I need the click that holds a quadcopter's folding arm at both ends of its swing. Motor torque tries to turn the arm with 1.8 mN m; a child's hand should free it at roughly 20.

Origin: the pivot axis, at the arm's underside, x along the folded arm, y toward the spring. The arm's eye has a radius of 4.3 mm at its foot and 4.1 at its top, 4 mm up. Its notches are 3.9 mm from the axis at their deepest, with flanks of 40 degrees. The arm swings 118 degrees between its stops and the notches lie 120.5 apart, so that the nose presses the open arm on its stop. On its pivot the eye can shift by 0.1 mm to any side. The body offers two round rests at x -6.5 and 10.5, facing the eye at y 8.9, and a guide slot 1.7 mm wide at y 4.55 to 5.8. Height free: z -0.6 to 2.55.

At assembly the spring is in place first, and the eye comes down past it from above. Two of a craft's four corners are mirror images of the other two. Yearly total: 800,000.

A leaf across the two rests, with a nose between them, needs no fixing of its own. Acetal springs back well and slides on the eye without grease, and injection moulding gives leaf and nose in one shot.

The leaf is 0.9 mm thick and 3 mm high, at about 6 N/mm. The nose is 1.6 mm wide and would reach 0.3 mm past the notch if free, so it always presses. Riding over the eye's rim it moves back by about 0.55 mm (0.7, less 0.06 for its rounded tip and 0.1 for the pivot's play), which is 3.3 N; on a 40 degree flank with friction that makes some 19 mN m. The strain is 3 x 0.55 x 0.45 / (6.5 x 10.5) = 1.1%, which acetal recovers from. 

The nose is bevelled by 0.8 mm above and below, so the descending eye pushes it back. Its two halves in height are mirror images. Turned over, the same piece fits the opposite corners, and one mould serves all four.

The part in CadQuery (millimetres):

```python
"""Detent spring. A leaf on two rests, with a nose that clicks into the notches of the arm's eye.
At 6 N/mm it presses the open arm on its stop with 1.5 N, and lets it go at 3.3 N, which is about 19 mN m.
Here z = 0 is at half the spring's height, 0.9 mm above the arm's underside."""

import math
import cadquery as cq

LEAST_DRAFT = 0.6
DETENT, DETENT_ANGLE, PRELOAD = 0.4, 40, 0.3  # the notch's depth and flank; how far the free nose would reach past its seat
LEAF_T = 0.9
LEAF_H = 3.0
LEAF_Y = 7.25
LEAF_BOW = 0.8
LEAF_PAST = 0.6
LEAF_RESTS, NOSE_W, NOSE_LEAD = (-6.5, 10.5), 1.6, 0.8
ARM_EYE_R = 4.3


def tan(angle):
    return math.tan(math.radians(angle))


def leaf_y(x):
    """The leaf's face toward the eye, which bows away from it to both ends."""
    reach = abs(LEAF_RESTS[x > 0]) + LEAF_PAST
    return LEAF_Y + LEAF_BOW * (abs(x) - NOSE_W / 2) / (reach - NOSE_W / 2)


ends, half = (LEAF_RESTS[0] - LEAF_PAST, LEAF_RESTS[1] + LEAF_PAST), NOSE_W / 2
tip = ARM_EYE_R - DETENT - PRELOAD
flank = tip + half * tan(DETENT_ANGLE)

back = [(x, leaf_y(x) + LEAF_T) for x in (ends[1], half, -half, ends[0])]
points = [(0, tip), (half, flank), (half, LEAF_Y), (ends[1], leaf_y(ends[1])), *back,
          (ends[0], leaf_y(ends[0])), (-half, LEAF_Y), (-half, flank), (0, tip)]
outline = (
    cq.Sketch()
    .polygon(points)
    .vertices(cq.selectors.BoxSelector((-NOSE_W, LEAF_Y - 0.01, -1), (NOSE_W, LEAF_Y + 0.01, 1)))
    .fillet(0.5)
    .reset()
    .vertices("<Y")
    .fillet(0.2)
    .reset()
)

# The eye comes down on this bevel and pushes the nose back
bevel_y = tip + NOSE_LEAD
bevel = (
    cq.Workplane("YZ")
    .polyline([(bevel_y, LEAF_H / 2), (bevel_y - LEAF_H / 2, 0), (bevel_y - LEAF_H / 2, LEAF_H / 2)])
    .close()
    .extrude(NOSE_W, both=True)
)

spring = (
    cq.Workplane("XY")
    .placeSketch(outline)
    .extrude(LEAF_H / 2, taper=LEAST_DRAFT)
    .mirror("XY", union=True)
    .cut(bevel)
    .cut(bevel.mirror("XY"))
)

result = spring
```
